We need the frame of an electroactive polymer cell: a stretched film glued to its underside curls it, and a voltage on the film lets it open again. Positions are in the flat, from the crossing of its two diagonals, x along the ridge.
- Nose: two 2.5 mm cable ties pass through it at x = -103.
- Wing corners: an M3 screw at y = +96 and -96 holds each to its neighbour.
- Tip: stands on the table at x = 157.5.
- Contacts, 12 mm wide, clasp both outer edges at x = 101 and reach 4.5 mm in.

At rest each wing ends at a slope of 40°. The film pulls inwards with 0.026 N/mm. Voltage frees 50 N mm about the ridge, of which weight and friction take 20; the rest must open the frame by 30°. Indoor use, 20 a year, no moulds. The rim round the black electrodes should look clear.

Thirty N mm for 30° allows a stiffness of 1 N mm per degree. Clear acrylic sheet of 1.5 mm with a 4.5 mm border comes to about 0.88 by my estimate, still to be tested. A 2 mm sheet would be 2.4 times as stiff and open less than half as far.

The border is as wide as the contacts reach in. The outline has four hollow edges, of 330 mm radius towards the nose and 270 mm towards the tip. The last 33 mm at the tip are solid, and that end stands on the table.

The frame is laser cut flat and then rolled warm, which needs no mould, but only until each wing ends at a slope of 17°: the film bends it by the other 23°. Both wings share the opening of 30°, so each then ends at 25° and is still held bent by the film. In its resting shape it is an arch of 45 mm radius under the ridge that runs out into straight wings at 40°. The nose has a 7 mm hole, room for both ties, and each wing corner a 3.4 mm hole for its screw.

The part in build123d (millimetres):

```python
"""Front frame."""

import math
from typing import NamedTuple
from build123d import *

class Kite(NamedTuple):
    """A flat frame with four hollow edges. Its x runs from the nose (at the apex) to the tip, its y out along the wings."""

    nose: float  # from the crossing of the diagonals to the centres of the corners
    tip: float
    wing: float
    inner_bow: float  # radius of the edges that run to the nose
    outer_bow: float  # radius of the edges that run to the tip
    rounds: tuple  # radii of the window's corners at nose and tip; beyond them the frame is solid
    carbon_end: float  # the film is bare from here on
    contact: float  # where the foils cross the outer edges
    arch: float  # radius of the film across the cell
    sag: tuple  # (x, depth) of the film below the frame's ridge
    upper: int = -1  # the wing with the upper electrode's tail, left (1) or right (-1): always that of the black, earthed lead


FRONT = Kite(nose=103, tip=153, wing=96, inner_bow=330, outer_bow=270, rounds=(14, 12), carbon_end=104, contact=101, arch=170,
             sag=((-92, -1), (-75, 2.5), (-55, 9.5), (-28, 21.5), (0, 28.5), (30, 22), (60, 11), (90, 3), (122, -1)))
SHEET = 1.5
NOSE_R, TIP_R, WING_R = 6, 4.5, 5
BORDER = 4.5  # with the bare film beside it, the clear rim is 8 wide
WINDOW_WING_R = 10
NOSE_HOLE, WING_HOLE = 7, 3.4  # for the ties and the links' screws
FOLD = 40  # each wing ends at this slope
RIDGE_R = 45  # the borders bow and twist; they are drawn within 5 of that shape as one arch that runs out straight
MID_R = RIDGE_R + SHEET / 2
RIDGE = MID_R * math.radians(FOLD)  # half the width of the arch, in the flat
DEPTH = 70  # a cell lies within so much under its ridge


def curled(x, y, height=SHEET / 2):
    """Where the point (x, y) of a flat frame lies in the cell, at a height above the frame's underside."""
    turn = min(abs(y) / MID_R, math.radians(FOLD))
    run, r = abs(y) - turn * MID_R, RIDGE_R + height
    return Vector(x, math.copysign(r * math.sin(turn) + run * math.cos(turn), y), r * math.cos(turn) - run * math.sin(turn) - RIDGE_R)


def meet(a, a_r, b, b_r, side):
    """Where the circles about a and b cross, left (1) or right (-1) of the line from a to b."""
    chord = b - a
    angle = math.acos((a_r ** 2 + chord.length ** 2 - b_r ** 2) / (2 * a_r * chord.length))
    return a + chord.normalized().rotate(Axis.Z, side * math.degrees(angle)) * a_r


def bow_centres(kite):
    """Centres of the left wing's inner and outer edge, which touch the round corners at both ends."""
    ends = ((-kite.nose, NOSE_R, kite.inner_bow, 1), (kite.tip, TIP_R, kite.outer_bow, -1))
    return [meet(Vector(x, 0), bow + r, Vector(0, kite.wing), bow + WING_R, side) for x, r, bow, side in ends]


def kite_shape(kite, inset, nose_r, wing_r, tip_r):
    """What lies so far inside the four hollow edges, with round corners."""
    (inner, outer), inner_r, outer_r = bow_centres(kite), kite.inner_bow + inset, kite.outer_bow + inset
    nose = Vector(inner.X + math.sqrt((inner_r + nose_r) ** 2 - inner.Y ** 2), 0)
    tip = Vector(outer.X - math.sqrt((outer_r + tip_r) ** 2 - outer.Y ** 2), 0)
    corner = meet(inner, inner_r + wing_r, outer, outer_r + wing_r, -1)
    a, b, c, d = (p + (centre - p).normalized() * r for p, r, centre in ((nose, nose_r, inner), (corner, wing_r, inner), (corner, wing_r, outer), (tip, tip_r, outer)))
    with BuildSketch() as shape:
        with BuildLine():
            left = [RadiusArc(a, b, -inner_r), RadiusArc(b, c, wing_r), RadiusArc(c, d, -outer_r)]
            mirror(left, Plane.XZ)
            RadiusArc(d, (d.X, -d.Y), tip_r)
            RadiusArc((a.X, -a.Y), a, nose_r)
        make_face()
    return shape.sketch


def window(kite, inset=0):
    """The frame's opening, or a shape so far inside it."""
    nose_r, tip_r = kite.rounds
    return kite_shape(kite, BORDER + inset, nose_r - inset, WINDOW_WING_R - inset, tip_r - inset)


def film_outline(kite):
    """The film is cut off along the frame's outline, and pierced at its holes."""
    with BuildSketch() as shape:
        add(kite_shape(kite, 0, NOSE_R, WING_R, TIP_R))
        with Locations((-kite.nose, 0)):
            Circle(NOSE_HOLE / 2, mode=Mode.SUBTRACT)
        with GridLocations(0, 2 * kite.wing, 1, 2):
            Circle(WING_HOLE / 2, mode=Mode.SUBTRACT)
    return shape.sketch


def flat_frame(kite):
    with BuildSketch() as flat:
        add(film_outline(kite))
        add(window(kite), mode=Mode.SUBTRACT)
    return flat.sketch


def upright(flat):
    """An upright prism through the outline that a flat shape takes on the curled frame's underside."""
    def seen(wire):
        runs = [[curled(p.X, p.Y, 0) for p in edge.positions([k / 24 for k in range(25)])] for edge in wire.edges()]
        runs = [[Vector(p.X, p.Y, 10 - DEPTH) for p in run] for run in runs]
        return Wire([Edge.make_spline(run[:-1], periodic=True) if run[0] == run[-1] else Edge.make_spline(run) for run in runs])

    face = flat.face()
    return Solid.extrude(Face(seen(face.outer_wire()), [seen(w) for w in face.inner_wires()]), (0, 0, DEPTH))


def tent(kite, height=0):
    """The room under a curled frame."""
    edge, eave = curled(0, RIDGE, height), curled(0, kite.wing + 4 * WING_R, height)
    with BuildPart() as room:
        with BuildSketch(Plane.YZ):
            with BuildLine():
                ThreePointArc((-edge.Y, edge.Z), (0, height), (edge.Y, edge.Z))
                Polyline((edge.Y, edge.Z), (eave.Y, eave.Z), (eave.Y, -2 * DEPTH), (-eave.Y, -2 * DEPTH), (-eave.Y, eave.Z), (-edge.Y, edge.Z))
            make_face()
        extrude(amount=kite.tip + 2 * TIP_R, both=True)
    return room.part


kite = FRONT

underside = (tent(kite) & upright(flat_frame(kite))).faces().filter_by(lambda face: face.normal_at().Z > 0.5)
with BuildPart() as part:
    thicken(underside, SHEET)

result = part.part
```
